Four of these hold a drone's power board above its hub plate, on a 45 mm square. That makes 200 a year.

Below is a 2 mm aluminium plate and above a 1.6 mm circuit board, both with 3.2 mm holes. An M3 x 6 screw comes up through the plate. A rubber mount for the next board stands on the power board, and its 6 mm M3 stud comes down through the hole. The two must not meet.

Solder joints and battery leads need at least 9 mm under the board, and the cover above allows 14. The whole stack weighs no more than 0.2 kg, so a 3 g landing puts about 1.5 N on each spacer.

With 1.5 N to carry, strength decides nothing here; the threads set the size. The screw enters by 4 mm and the stud by 4.4 mm, together 8.4 mm. A length of 12 mm keeps them 3.6 mm apart and falls inside the 9 to 14 mm allowed.

Two blind threads with 1.5 mm each for the tap's end would leave only 0.6 mm between them. So I drill and tap M3 right through, which is also quicker.

The outside is 6 mm round, leaving 1.5 mm of wall around the thread and a small footprint on the board. Both ends have 0.3 mm chamfers, so no burr bites into the board.

It is turned from bright 6061 bar, parted off and left bare.

CAD program (build123d, mm):

```python
"""Board spacer."""

from build123d import *

M3 = 3
M3_CORE = 2.5
M3_RUNOUT = 1.5
SPACER_D = 6
BOARD_SPACER_H = 12
AXLE_THREAD = 7
DOWN = (Align.CENTER, Align.CENTER, Align.MAX)
FLIP = Rot(180, 0, 0)


def drill(d, depth, *places):
    """Holes into the work, against each place's z."""
    with Locations(*places):
        Cylinder(d / 2, depth, align=DOWN, mode=Mode.SUBTRACT)


def tap(depth, *places):
    """Blind M3 threads, drilled three pitches deeper."""
    drill(M3, depth, *places)
    drill(M3_CORE, depth + M3_RUNOUT, *places)


def section(profile):
    """The half section of a turned piece, from (diameter, z)."""
    with BuildSketch(Plane.XZ, mode=Mode.PRIVATE) as s:
        with BuildLine():
            Polyline(*[(d / 2, z) for d, z in profile], close=True)
        make_face()
    return s.sketch


def rod(d, length, edge=0.3):
    """The profile of a bar with both ends chamfered."""
    return [(0, 0), (d - 2 * edge, 0), (d, edge), (d, length - edge), (d - 2 * edge, length), (0, length)]


length = BOARD_SPACER_H
thread = AXLE_THREAD

with BuildPart() as p:
    revolve(section(rod(SPACER_D, length)), Axis.Z)
    if length < 2 * thread:
        drill(M3, length, (0, 0, length))
    else:
        tap(thread, Pos(0, 0, length), FLIP)

result = p.part
```
